Each of a six-rotor drone's arms starts with a fixed inner piece that carries the rotor's lift into the hub and the welded cage; we need 360 a year. Measured from the aircraft's centre along the arm, two hub clamps, each 10 mm wide, grip it at 160 and 200 mm between plates 51 mm apart, an upright meets it from below at 245, a strut and two ties are welded on at 385, and a hinge fitting is welded to its end at 420. The rotor pulls up with 190 N at 1,000 mm, and a 12 mm cable runs through the inside from the hub.

The worst bending is at the strut's node: 190 N × 0.615 m = 117 N m. A round tube suits this. It takes notched tubes from any side, leaves a clear way for the cable, and can be turned in the welding jig until the hinge is level.

I choose 45 × 2 mm in 6061-T6, which welds well to the cage. Its section modulus is 2,780 mm³, so the stress is 42 MPa, well under the roughly 110 MPa that a welded zone can be trusted with. Between the plates, 45 mm leaves 3 mm of clamp above and below.

The tube is sawn square at both ends and needs no other work. It is 270 mm long, from 150 to 420 mm, so its inner end stands 5 mm beyond a 10 mm wide clamp centred at 160. The 41 mm bore passes the cable easily.

The part in FreeCAD (millimetres):

```python
"""Arm stub, along X. x = 0 is its inner end, 150 mm from the aircraft's centre."""

import FreeCAD as App
import Part
from FreeCAD import Vector

FOLD_R = 472
ARM_D = 45
STUB_WALL = 2
STUB_FROM = 150
FORK_L = 52


def tube(d, wall, length):
    """A tube along X between two nodes. Its ends are square."""
    outer = Part.makeCylinder(d / 2, length, Vector(0, 0, 0), Vector(1, 0, 0))
    bore = Part.makeCylinder(d / 2 - wall, length + 2, Vector(-1, 0, 0), Vector(1, 0, 0))
    return outer.cut(bore)


STUB = dict(d=ARM_D, wall=STUB_WALL, length=FOLD_R - FORK_L - STUB_FROM)

result = tube(**STUB)
Part.show(result)
```
